Design the removable top of a boat's bow electronics housing. It sheds rain and carries the aerials, radar and sensor hood. What is inside is sealed by itself.

From the bow (x), centre line (w) and keel (z):
- Housing below: a welded box, true to about 2 mm. Outer faces x 100, w ±613 and x 467, front corners cut at 45° by 114, top edge z 912.
- Its six M4 threads, at z 902: front w ±250 and ±410, sides x 340. Each has a 2 mm spacer on the outer face.
- Covers behind it: top at z 890, from x 470 aft.
- Hood: M4 at x 163 and 403, w ±337. Radar: M5 at x 200, w ±59. Cables pass up near x 290, w 0.
- Aerial with a 15.9 mm stud at x 275, w -530; M12 fittings at w ±566, x 258; w ±568, x 296; w ±567, x 392.

We build 60 a year, for sun, rain and salt spray.

Rain must run off outside the box, so the cover is a shallow tray turned upside down: 3 mm 5052, laser-cut, with a lip folded down along all six edges, welded at the corners, then painted. Lips that end with their bends stop short of the corners and leave gaps, 5 mm wide at the four front ones and 8 mm at the two rear ones, where rain can drip onto the box's edge and in. So each lip runs on below its bend, by 2.5 mm at the front corners and 5 mm at the rear ones, which leaves a seam of 0.7 mm. The corners are welded shut ahead of painting. Beside the bends a three-cornered hole stays open above each seam, as wide as those gaps; the welder fills it with rod over a copper backing.

The lips at the front, the back and the cut corners stand 2 mm outside the box, the thickness of the spacers. At the back and the cut corners, where there are no spacers, that is also room for the box's weld errors. At the sides 2 mm would leave none: over its spacers the box is 1230 mm wide, and so would the tray be inside, so a box that is 2 mm too wide wouldn't go in. Both side lips therefore stand 4 mm from the box, and the tray is 1234 mm wide inside. Slotted shims, slipped in from below, then fill what is left at the two side screws, 2 mm at each on a true box. Horizontal slots of 9 x 4.5 mm let the six screws find their threads when the box is a little out of place.

The top lies at z 920, which leaves 5 mm above the box's edge. The lips are 27 deep and end at z 893. They reach down past the screws at z 902, and the rear lip, which overhangs the covers behind, still clears them by 3 mm.

Hood and radar come off from above, so their screws go into rivet nuts, in 6 and 7 mm holes. Studs and M12 fittings pass through plain holes and take nuts below. A 40 mm hole leaves room for a grommet round the cables.

The part in FreeCAD (millimetres):

```python
"""Bridge cover."""

import FreeCAD as App
import Part
from FreeCAD import Vector
from math import radians, sqrt, tan

PORT, STARBOARD = -1, 1
SIDES = {"port": PORT, "starboard": STARBOARD}
CLEAR = {3: 3.4, 4: 4.5, 5: 5.5, 6: 6.6, 8: 9, 10: 11}  # clearance holes, ISO 273 medium
RIVET_NUT = {4: (6, 9), 5: (7, 12)}  # outside diameter and length as set; for screws in sheet and tube too thin to tap
BEND = 1.5  # inside bend radius, in sheet thicknesses
SKIN = 3
BODY_OUT = 613
FOAM_SQUEEZED = 2
VENT_HOLE = 12.5
BRIDGE_FRONT, BRIDGE_BACK, BRIDGE_TOP, BRIDGE_CHAMFER, BRIDGE_LIP = 100, 467, 920, 114, 27
COVER_GAP = FOAM_SQUEEZED
SIDE_ROOM = 2  # further room at each side, so that a box that is too wide goes in; shims fill it at the screws
CORNER_RUNS = (2.5, 5)  # the lips run on so far at the front and the rear corners, which are then welded shut
COVER_SLOT = 9
LIP_SCREW_Z, LIP_SCREWS_Y, SIDE_SCREW_X = 902, (-410, -250, 250, 410), 340
HOOD_X = 283
HOOD_SIZE = (322, 660)
HOOD_FLANGE = 14
HOOD_SCREWS = [(x, k * (HOOD_SIZE[1] + HOOD_FLANGE) / 2) for x in (-120, 120) for k in (-1, 1)]
ANTENNA, AERIAL_GLAND, VENT, LAMP = (275, 530), (296, 568), (258, 566), (392, 567)
RADAR_X, COVER_HOLE_X, COVER_HOLE_D = 200, 290, 40
RADAR = ((RADAR_X, 0), (100, 30, 40), None)
UNIT_LUG = 9
X, Y, Z = Vector(1, 0, 0), Vector(0, 1, 0), Vector(0, 0, 1)


def holes(spots, d):
    """Cutters for round holes in the cover's top sheet."""
    return [Part.makeCylinder(d / 2, SKIN, Vector(x, y, -SKIN)) for x, y in spots]


def lip(a, b, drop, runs):
    """A lip folded down along the edge a to b of a cover whose top is z = 0 and that lies left of that edge. Below its bend it runs on so far past a and b."""
    along = (b - a).normalize()
    out = along.cross(Z)
    inner, outer = BEND * SKIN, (BEND + 1) * SKIN
    top = -outer - 0.5

    def at(x, z):
        return a + out * x + Z * z

    def bend(radius):
        middle = radius / sqrt(2)
        return Part.Arc(at(0, radius - outer), at(middle, middle - outer), at(radius, -outer)).toShape()

    section = Part.Wire([
        bend(outer),
        Part.makeLine(at(outer, -outer), at(outer, -drop)),
        Part.makeLine(at(outer, -drop), at(inner, -drop)),
        Part.makeLine(at(inner, -drop), at(inner, -outer)),
        bend(inner),
        Part.makeLine(at(0, -SKIN), at(-0.5, -SKIN)),
        Part.makeLine(at(-0.5, -SKIN), at(-0.5, 0)),
        Part.makeLine(at(-0.5, 0), at(0, 0)),
    ])
    fold = Part.Face(section).extrude(b - a)

    points = [at(x, z) - along * runs[0] for x, z in [(inner, -drop), (outer, -drop), (outer, top), (inner, top)]]
    strip = Part.Face(Part.makePolygon(points + points[:1]))
    return [fold, strip.extrude(along * (runs[0] + (b - a).Length + runs[1]))]


def slot(centre, out, length, width, depth):
    """A cutter for a level slot, from its centre outward."""
    across, radius = Z.cross(out), width / 2
    reach, up = across * (length / 2 - radius), Z * radius
    tip = across * (length / 2)
    wire = Part.Wire([
        Part.makeLine(centre - reach + up, centre + reach + up),
        Part.Arc(centre + reach + up, centre + tip, centre + reach - up).toShape(),
        Part.makeLine(centre + reach - up, centre - reach - up),
        Part.Arc(centre - reach - up, centre - tip, centre - reach + up).toShape(),
    ])
    return Part.Face(wire).extrude(out * depth)


def unit_screws(unit, along=X):
    (x, y), size, *_ = unit
    return [(x + k * along.x * (size[0] / 2 + UNIT_LUG), y + k * along.y * (size[0] / 2 + UNIT_LUG)) for k in (-1, 1)]


def bridge_plan(inset, room):
    """The bridge's outline, from its starboard end round the bow, so far inside the shell's outer face, but with this room added at each side."""
    front, out, slant = BRIDGE_FRONT + inset, BODY_OUT - inset, inset * tan(radians(22.5))
    half = [(BRIDGE_BACK, out + room), (BRIDGE_FRONT + BRIDGE_CHAMFER + slant + room, out + room), (front, BODY_OUT - BRIDGE_CHAMFER - slant)]
    return half + [(x, -y) for x, y in half[::-1]]


LIP_SCREWS = [(Vector(BRIDGE_FRONT, y, LIP_SCREW_Z), X * -1) for y in LIP_SCREWS_Y] + [(Vector(SIDE_SCREW_X, side * BODY_OUT, LIP_SCREW_Z), Y * side) for side in SIDES.values()]

corners = [Vector(min(x, BRIDGE_BACK - BEND * SKIN + COVER_GAP), y, 0) for x, y in bridge_plan(BEND * SKIN - COVER_GAP, SIDE_ROOM)]
cover = Part.Face(Part.makePolygon(corners + corners[:1])).extrude(Z * -SKIN)

lips = []
for a, b in zip(corners, corners[1:] + corners[:1]):
    gap = (b - a).normalize()
    lips += lip(a + gap, b - gap, BRIDGE_LIP, [CORNER_RUNS[p.x > SIDE_SCREW_X] for p in (a, b)])
cover = cover.multiFuse(lips).removeSplitter()

cutters = holes([(HOOD_X + x, y) for x, y in HOOD_SCREWS], RIVET_NUT[4][0])
cutters += holes(unit_screws(RADAR, Y), RIVET_NUT[5][0])
cutters += holes([(COVER_HOLE_X, 0)], COVER_HOLE_D)
cutters += holes([(ANTENNA[0], -ANTENNA[1])], 16.5)
cutters += holes([(x, side * w) for x, w in (AERIAL_GLAND, VENT, LAMP) for side in SIDES.values()], VENT_HOLE)
for spot, out in LIP_SCREWS:
    cutters.append(slot(spot - Z * BRIDGE_TOP, out, COVER_SLOT, CLEAR[4], COVER_GAP + SIDE_ROOM + SKIN))

result = cover.cut(cutters).removeSplitter()
Part.show(result)
```
